- Protects the plug at the end of a gripper's two cables from knocks and dust on a workshop bench.
- The plug is 17.7 mm square over its latch and 15 mm long. Its mating face must lie 15 mm inside the sleeve's mouth, which is the datum.
- Two round cables, each 4.7 mm, leave together at the other end, one beside the other.
- The fitter must be able to push it back along the cables to reach the latch, and it must then stay on the plug without a fastener.
- It's threaded onto the cables before the plug is crimped on.
- Indoors, 5 to 40 °C. 3,000 a year.

It has to stretch, grip and slide back, so it's a thin TPE moulding with a 0.8 mm wall. The mouth is 19.4 mm square outside and the walls draw in by 0.6° a side. Where the plug sits, 15 to 30 mm in, the room is 17.5 to 17.2 mm across. The 17.7 mm plug stretches it by 0.2 to 0.5 mm, and that holds it without a fastener.

The square part is 32 mm long, just past the plug's rear. A blended taper leads to the neck, 7.6 x 11 mm outside at its end. Inside that's 6 x 9.4 mm, the height of two 4.7 mm cables together. The whole is 65 mm long.

It narrows all the way from mouth to neck, so one core draws out at the mouth and no slides are needed.

CAD program (CadQuery, mm):

```python
"""Connector sleeve. z = 0 is the mouth."""

from math import radians, tan
import cadquery as cq

SLEEVE_W, SLEEVE_R, SLEEVE_WALL, SLEEVE_DRAFT = 19.4, 2.4, 0.8, 0.6
SLEEVE_BOX_L, SLEEVE_NECK_AT, SLEEVE_L, SLEEVE_BLEND = 32, 51, 65, 2.5
NECK_W, NECK_H, NECK_R = 7.6, 11, 3.4


def sleeve_body(inset=0):
    """The connector sleeve's skin, or with an inset the room inside it: a box, a blended taper and a neck."""
    lean = 2 * tan(radians(SLEEVE_DRAFT))
    box = SLEEVE_W - lean * SLEEVE_BOX_L
    neck = SLEEVE_L - SLEEVE_NECK_AT
    rows = [(0, SLEEVE_W, SLEEVE_W, SLEEVE_R), (SLEEVE_BOX_L, box, box, SLEEVE_R),
            (SLEEVE_NECK_AT, NECK_W + lean * neck, NECK_H + lean * neck, NECK_R), (SLEEVE_L, NECK_W, NECK_H, NECK_R)]

    def between(a, b, z):
        return [p + (q - p) * (z - a[0]) / (b[0] - a[0]) for p, q in zip(a, b)]

    def section(z, w, h, r):
        outline = cq.Sketch().rect(w - 2 * inset, h - 2 * inset).vertices().fillet(r - inset)
        return outline.moved(cq.Location(cq.Vector(0, 0, z)))

    lengths, start = [], rows[0]
    for before, knee, after in zip(rows, rows[1:], rows[2:]):
        a, b = between(before, knee, knee[0] - SLEEVE_BLEND), between(knee, after, knee[0] + SLEEVE_BLEND)
        lengths += [[start, a], [a, [(p + 2 * k + q) / 4 for p, k, q in zip(a, knee, b)], b]]
        start = b
    lengths.append([start, rows[-1]])

    body = cq.Workplane("XY")
    for length in lengths:
        sections = [section(*row) for row in length]
        body = body.union(cq.Workplane("XY").placeSketch(*sections).loft())
    return body


skin, room = sleeve_body(), sleeve_body(SLEEVE_WALL)
result = skin.cut(room)
```
